- Job: covers the top and back of a wheel motor, against spray and stones. 60 a year of this hand.
- Datum: the motor's axis, which is horizontal, and the chain-side face of its 10 mm mounting plate. Seen from the back, away from the tyre, the plate is at the left.
- The plate's top edge is 89 mm above the axis, with M5 threads 24 mm toward the tyre and 36 mm away from it, 5 mm in from the datum face.
- A separate sheet closes front and outer end, and is welded to this part. Its front is 56 mm from the axis, its end 349 mm from the datum.
- The motor is 80 mm square; its sockets rise 66 mm above the axis. Cables up to 14 mm thick enter them from the side.
- A brake lever under the motor must be reached from below.
- It all swings about a vertical axis, 159 mm toward the tyre and 152 mm from the datum. Stay within 305 mm of it.

Two sides need covering and the underside must stay open for the brake lever, so one bend is enough. The part is an L of 1.5 mm 5052 sheet, 349 mm long, laser-cut and folded once. It is welded to the front sheet and powder coated with it.

The top lies on the mounting plate's edge and takes two M5 screws through 5.5 mm holes. That leaves 23 mm above the sockets. A 14 mm cable could not turn in that, but the cables enter from the side and turn over the motor, where 49 mm is free. The back leg stands 19 mm behind the motor and comes down 131 mm below its axis, past the lever.

The back could not go much further out. Its outer corner swings at 295 mm from the steering axis, and 305 is the limit.

The part in CadQuery (millimetres):

```python
"""Right guard roof.

The origin is on the steering axis at road level; z points up and y away from the tyre.
The motor's axis lies at y = 159.4, z = 434.3, and the datum face at x = 152."""

import cadquery as cq

CLEAR = {3: 3.4, 4: 4.5, 5: 5.5, 6: 6.6, 8: 9, 10: 11, 12: 12.5, 16: 16.5}
SKIN_BEND = 2
FORK_X = 122
FORK_T = 20
FORK_OUT = FORK_X + FORK_T / 2
CAP_T = 10
MOTOR_PLATE_T = 10
MOTOR_PLATE_X = FORK_OUT + CAP_T
GUARD_Y = (104.5, 218.5)
GUARD_X = 197
GUARD_Z = (303, 523.5)
GUARD_T = 1.5
GUARD_TOP_YS = (135, 195)

(front, back), (foot, top), inboard = GUARD_Y, GUARD_Z, MOTOR_PLATE_X + MOTOR_PLATE_T

sheet = (
    cq.Workplane("YZ")
    .workplane(offset=-GUARD_X)
    .moveTo(front - GUARD_T, top)
    .lineTo(back - SKIN_BEND, top)
    .tangentArcPoint((back, top - SKIN_BEND), relative=False)
    .lineTo(back, foot)
    .lineTo(back + GUARD_T, foot)
    .lineTo(back + GUARD_T, top - SKIN_BEND)
    .tangentArcPoint((back - SKIN_BEND, top + GUARD_T), relative=False)
    .lineTo(front - GUARD_T, top + GUARD_T)
    .close()
    .extrude(GUARD_X + inboard)
)

holes = (
    cq.Workplane("XY", origin=(0, 0, top))
    .pushPoints([(inboard - MOTOR_PLATE_T / 2, y) for y in GUARD_TOP_YS])
    .circle(CLEAR[5] / 2)
    .extrude(5, both=True)
)

result = sheet.cut(holes)
```
